Before a sheet is printed, a gauge head lowers a touch probe and a laser sensor onto it. This part carries both on an air slide that moves 25 mm up and down. Positions count from the centre of the slide's end plate, whose flat underside reaches 18 mm each way in x and 44 mm in y. The probe has an M12 threaded body and stands upright at x 66, y -114. The laser's housing, 60 x 40 mm, sits on top at x 150, y -85, and looks down through two 9 mm lenses, 18 mm apart in y. The housing has two M4 threads in its underside, 22 mm either side of its centre in x, and the end plate has two M5 threads, 15 mm either side of its centre in y. Touching takes under 5 N, but the slide can push with 200 N if something is in the way. Below the end plate 25 mm is free. Build 30 a year.

Height is measured through this arm, so it should bend very little, yet be light enough for an air slide. A flat plate of 6061, 12 mm thick, does both. It is laser-cut and then drilled and tapped in a jig. Black anodising keeps stray reflections away from the sensors.

The outline runs in straight lines round the three fixing areas. Taken as a cantilever 132 mm long and 80 mm wide, narrower than it is, it bends 0.005 mm under 5 N. A collision with 200 N gives 14 MPa.

The probe screws into an M12 thread through the full thickness. The laser looks through a window of 14 x 30 mm, which clears both lenses by at least 1.5 mm, and two M4 screws from below hold its housing. Two M5 holes, 30 mm apart, fix the arm to the slide, also from below.

CAD program (FreeCAD, mm):

```python
"""Probe arm."""

import math

import FreeCAD as App
import Part
from FreeCAD import Vector

CLEARANCE = {3: 3.4, 4: 4.5, 5: 5.5, 6: 6.6, 8: 9, 10: 11, 12: 13.5}


def both(size, middle=0):
    return (middle - size, middle + size)


PROBE_ARM_T = 12
PROBE_ARM_SCREWS = [(0, y) for y in both(15)]  # M5
PROBE_AT, LASER_AT = (66, -114), (150, -85)
LASER_SCREWS = [(x, LASER_AT[1]) for x in both(22, LASER_AT[0])]  # M4


def outline(z, corners):
    """A face at height z through corners (u, v, radius), each of them rounded."""
    points = [Vector(u, v, z) for u, v, radius in corners]
    arcs = []
    for i, corner in enumerate(points):
        radius = corners[i][2]
        before = (points[i - 1] - corner).normalize()
        after = (points[(i + 1) % len(points)] - corner).normalize()
        half = before.getAngle(after) / 2
        reach = radius / math.tan(half)
        middle = corner + (before + after).normalize() * (radius / math.sin(half) - radius)
        arcs.append((corner + before * reach, middle, corner + after * reach))
    edges = []
    for i, arc in enumerate(arcs):
        edges.append(Part.Arc(*arc).toShape())
        edges.append(Part.LineSegment(arc[2], arcs[(i + 1) % len(arcs)][0]).toShape())
    return Part.Face(Part.Wire(edges))


def rectangle(z, u, v, radius):
    return outline(z, [(a, b, radius) for a, b in ((u[0], v[0]), (u[1], v[0]), (u[1], v[1]), (u[0], v[1]))])


def rod(d, z, place):
    return Part.makeCylinder(d / 2, z[1] - z[0], Vector(place[0], place[1], z[0]))


def make_probe_arm():
    up = Vector(0, 0, PROBE_ARM_T)
    through = (-PROBE_ARM_T - 1, 1)
    part = outline(-PROBE_ARM_T, [(-20, 40, 4), (-20, -40, 4), (45, -132, 8), (182, -110, 4), (182, -60, 4), (40, 40, 8)]).extrude(up)
    part = part.cut(rod(12, through, PROBE_AT))  # M12
    part = part.cut(rectangle(-PROBE_ARM_T - 1, both(7, LASER_AT[0]), both(15, LASER_AT[1]), 3).extrude(up + Vector(0, 0, 2)))  # the laser sensor's window
    # Clearance holes
    for d, places in ((5, PROBE_ARM_SCREWS), (4, LASER_SCREWS)):
        for place in places:
            part = part.cut(rod(CLEARANCE[d], through, place))
    return part


result = make_probe_arm()
Part.show(result)
```
